Turning this screw raises or lowers a lens carrier and so sets the range of a photoelectric sensor. Fitters keep turning at both ends, and nothing may jam or break. Depths are below the top of a fixed bridge.
- Adjusting head: an acetal hub, 3.7 mm across and 2.1 mm high, stands on the bridge and must turn with the screw. A 2.6 mm sealed shaft continues above it.
- Bridge: 1 mm thick, with a 2.4 mm slot.
- Nut: plastic, M2 x 0.4, 1.2 mm long. Its top moves between depths of 3.2 and 1.2 mm in five turns; clockwise raises it. A spring presses it down with 1 to 1.7 N.
- Past either end the screw must idle, and drive the nut again on reversal.
- At the lower end the nut rests on a floor, and head and screw can lift by 0.5 mm.
- Yearly need: 100,000.

Running off the thread protects the plastic nut at both ends. The thread is therefore only 1.2 mm long, from 2.4 to 3.6 mm deep. Together with the nut's 1.2 mm that makes 2.4 mm: the 2 mm of travel plus one pitch.

At the top the nut just clears the thread, and the spring holds it ready for reversal. At the bottom one pitch is still engaged, so the screw lifts by 0.4 mm and idles until the screwdriver pushes it back.

Neck and pilot are both 1.5 mm across, about the thread's root, so the nut passes over them freely. The 0.5 mm pilot leads the screw into the nut at assembly and stays inside it while the screw idles at the bottom.

The upper 2 mm is knurled for the head to be moulded on. It ends inside the hub, so the sealed shaft stays solid. Free-cutting brass lets one chucking turn, thread and knurl the piece.

The model, in build123d:

```python
"""Lead screw. Pilot, thread, run-off neck, and from z = 0 up the knurled shank that the adjuster is moulded on."""

from build123d import *

LEAD_IN = 0.15
RECEIVER_Z = 18.9
HOLDER_TOP = 26
SCREW_D, SCREW_PITCH, TURNS = 2, 0.4, 5  # ISO M2 x 0.4
STROKE, DROP = TURNS * SCREW_PITCH, 0.9
RISE = STROKE - DROP
THREAD_L = (STROKE + SCREW_PITCH) / 2  # of screw and nut alike
SHANK_D = 1.5
PILOT_L = 0.5
KNURL_L = 2
NUT_TOP = 4.8
THREAD_TOP = RECEIVER_Z + RISE + NUT_TOP - THREAD_L - HOLDER_TOP  # from the hub's thrust face


def turned(*points):
    """A solid of revolution about Z through (diameter, z) points."""
    with BuildPart(mode=Mode.PRIVATE) as solid:
        with BuildSketch(Plane.XZ):
            Polygon(*[(d / 2, z) for d, z in points], align=None)
        revolve(axis=Axis.Z)
    return solid.part


foot = THREAD_TOP - THREAD_L
with BuildPart() as screw:
    add(turned((0, foot - PILOT_L), (SHANK_D, foot - PILOT_L), (SHANK_D, foot), (SCREW_D, foot), (SCREW_D, THREAD_TOP),
               (SHANK_D, THREAD_TOP), (SHANK_D, KNURL_L), (0, KNURL_L)))
    chamfer(screw.edges().sort_by(Axis.Z)[0], LEAD_IN)

result = screw.part
```
